Each read-write head of a disk drive hangs on a 0.05 mm steel spring beam, and this part joins that beam to an aluminium arm 1.1 mm thick. From the centre of a 2.0 mm hole in the arm, the arm ends at 2.5 mm, where it is 4.6 mm wide; the beam is welded on from 1.8 mm outward, its hinge window starts at 4.3 mm, and the head presses on the disk with 20 mN at 13 mm. On the inner arms a second head is fixed in the same hole from the other face, the disk runs 0.61 mm from the arm, and the joint must hold through shocks of 300 g without glue that could foul the disks: 16,000,000 a year.

Glue is ruled out and the space is thin, so the part is a plate with a drawn collar that is swaged into the arm. Stainless 304 welds to the beam and is ductile enough to spread. At 16 million a year it is stamped in a progressive die, then tumbled.

- **Plate:** 0.15 mm thick, which with the beam uses 0.2 of the 0.61 mm beside the disk. It is 4.6 mm wide, like the arm's end.
- **Length:** it runs from -2.5 to 4 mm. That gives the weld 2.2 mm and stops 0.3 mm before the hinge window, so the hinge stays free to bend.
- **Collar:** 1.97 mm outside, which drops into the hole with 0.03 mm of play. Its bore is 1.82 mm; a 1.9 mm ball pushed through spreads it to about 2.05 mm, so that it bites into the wall.
- **Collar height:** 0.3 mm, so two collars from opposite faces fit in the 1.1 mm arm.

The model, in FreeCAD:

```python
"""Mount plate. Its collar drops into the arm's hole with 0.03 of play, and a 1.9 ball then swages it 0.05 into the wall. It is drawn unswaged"""

import FreeCAD as App
import Part
from FreeCAD import Vector

PLATE_T, SWAGE_H, SWAGE_BORE, PLATE_X, PLATE_W = 0.15, 0.3, 1.82, (-2.5, 4), 4.6

plate = Part.makeBox(PLATE_X[1] - PLATE_X[0], PLATE_W, PLATE_T, Vector(PLATE_X[0], -PLATE_W / 2, 0))
upright = [e for e in plate.Edges if abs(e.Vertexes[0].Z - e.Vertexes[-1].Z) > PLATE_T / 2]
plate = plate.makeFillet(0.5, upright)
collar = Part.makeCylinder((SWAGE_BORE + PLATE_T) / 2, SWAGE_H, Vector(0, 0, -SWAGE_H))
bore = Part.makeCylinder(SWAGE_BORE / 2, SWAGE_H + PLATE_T + 2, Vector(0, 0, -SWAGE_H - 1))

result = plate.fuse(collar).cut(bore).removeSplitter()
Part.show(result)
```
